Two ball bearings, 20 x 42 x 12 mm, carry each wheel axle of a 30 kg rover. Their facing sides are 6 mm apart. We need the piece that keeps the inner rings at that distance.

- Axle: ground to 20.01 mm through both bearings, and turning with the inner rings.
- Inner rings: the bearings are 6004-2RS, and the rings' side faces reach from 20 to about 24.6 mm diameter, where the seals' lips begin. The seals and outer rings beyond that must stay untouched.
- The stack is held between a shoulder on the axle and a circlip.

When the rover skids sideways over a bump, the wheel pushes or pulls along the axle with up to 410 N, and that force crosses from one bearing to the other here. The housing is sealed and greased. Four are needed a year.

This is a plain ring that must be square and true to length, so I turn, bore and face it from C45 steel and zinc-plate it.

The length is 6 mm, the bearings' distance. An error there would show as end play at the circlip or keep the circlip out of its groove.

The bore is 20.2 mm. With 0.19 mm of play on the axle the ring slides on easily and is squared by the bearings' faces, not by the shaft. The outside is 24 mm. The inner rings' faces end at about 24.6 mm, so the ring's edge stays 0.3 mm inside the seals' lips all round, and still 0.2 mm where its play lets it sit to one side. A 26 mm ring would stand 0.7 mm over the lips and could rub them.

At 24 mm that leaves a 1.9 mm wall and 132 mm² of face. At 410 N the pressure is 3.1 MPa, so strength doesn't decide anything here; the wall is simply about as wide as the seals allow.

The model, in FreeCAD:

```python
"""Bearing spacer."""

import FreeCAD as App
import Part
from FreeCAD import Vector

SPACER_PROFILE = [(10.1, 0), (12, 0), (12, 6), (10.1, 6)]  # inside the seals' lips, which begin at 24.6 mm diameter


def turned(profile):
    """Revolves (radius, z) points about z."""
    points = [Vector(radius, 0, z) for radius, z in profile]
    face = Part.Face(Part.makePolygon(points + points[:1]))
    return face.revolve(Vector(0, 0, 0), Vector(0, 0, 1), 360)


result = turned(SPACER_PROFILE)
Part.show(result)
```
